- High-voltage winding of one phase of a 6,000/400 V oil transformer; three are joined in star.
- Datum: limb axis, z = 0 at the foot of the turns.
- It is wound over spacer strips at 77.7 mm radius, outside a 96-turn coil that gives 231 V.
- Room: 110 mm radius; 280 mm between end rings, with the turns at least 25 mm from each.
- Carries 3.85 A at 3,464 V on the middle tap; 60 kV impulse.
- Five taps, 2.5% apart, made by joining neighbours among six leads. The leads rise at the back.
- Both ends of the winding must come out on top.
- Loss at 75 °C: 210 W at most. Oil flows upward past it.
- 4,500 a year.

The ratio gives 96 × 3,464/231 = 1,440 turns on the middle tap, and 36 per step, so I wind 1,512. Enamelled aluminium wire of 1.7 mm runs at 1.7 A/mm² and loses about 190 W. Copper would be smaller, but the room allows aluminium.

At 127 turns a layer the coil is 230 mm high. It needs twelve layers, with paper between. An even number brings both ends out on top.

Twelve layers in one block would trap heat, so a 4.1 mm oil duct follows the fourth. Four is even too, so the wire crosses the duct on top, in a bridge 20 mm wide. The coil ends at 106.4 mm radius.

The last layer has 115 turns, which leaves space for a break 17.6 mm high above its first 36. The tap leads leave 0, 36 or 72 turns to either side of it. Five start in the outermost layer, and the sixth comes out through the break from the layer beneath, so all can be reached. Near the star end their voltage to earth is low in normal service.

The part in FreeCAD (millimetres):

```python
"""HV coil. Starts on top of its first layer, crosses the oil duct on top after the fourth, and ends on top of the twelfth, which rises 36 turns to the break and 79 beyond it."""

import FreeCAD as App
import Part
from FreeCAD import Vector

TAP_COUNT = 5
HV_TURNS = 1440
TAP_TURNS = 36
HV_LAYER_T, HV_INNER_LAYERS, HV_OUTER_LAYERS = 2.05, 4, 8  # wire and layer paper
LAYER_TURNS, TURN_PITCH, CROSSOVER_W, CROSSOVER_H = 127, 1.8, 20, 4
WOUND_TURNS = HV_TURNS + TAP_COUNT // 2 * TAP_TURNS
LAST_LAYER_TURNS = WOUND_TURNS - (HV_INNER_LAYERS + HV_OUTER_LAYERS - 1) * LAYER_TURNS
COIL_H = 280
COLLAR_H = 25
HV_COIL_H = COIL_H - 2 * COLLAR_H
STRIP_T = 4
LV_OUT = 66.5
CYLINDER_T = 3
DUCT = STRIP_T + 0.1
BREAK_Z, BREAK_H = (TAP_TURNS + 2) * TURN_PITCH, HV_COIL_H - (LAST_LAYER_TURNS + 3) * TURN_PITCH  # of the last layer, above its foot
CYLINDER_R = LV_OUT + DUCT
HV_IN = CYLINDER_R + CYLINDER_T + DUCT
HV_DUCT_R = HV_IN + HV_INNER_LAYERS * HV_LAYER_T
HV_OUT = HV_DUCT_R + DUCT + HV_OUTER_LAYERS * HV_LAYER_T


def ring(outer_d, inner_d, height):
    return Part.makeCylinder(outer_d / 2, height).cut(Part.makeCylinder(inner_d / 2, height))


part = ring(2 * HV_DUCT_R, 2 * HV_IN, HV_COIL_H)
crossover = Part.makeBox(
    CROSSOVER_W, 2 * DUCT, CROSSOVER_H,
    Vector(-CROSSOVER_W / 2, -HV_DUCT_R - DUCT / 2 - DUCT, HV_COIL_H - CROSSOVER_H),
)
outer = ring(2 * HV_OUT, 2 * (HV_DUCT_R + DUCT), HV_COIL_H)
part = part.multiFuse([crossover, outer]).removeSplitter()
part = part.cut(ring(2 * HV_OUT, 2 * (HV_OUT - HV_LAYER_T), BREAK_H).translated(Vector(0, 0, BREAK_Z)))

result = part
Part.show(result)
```
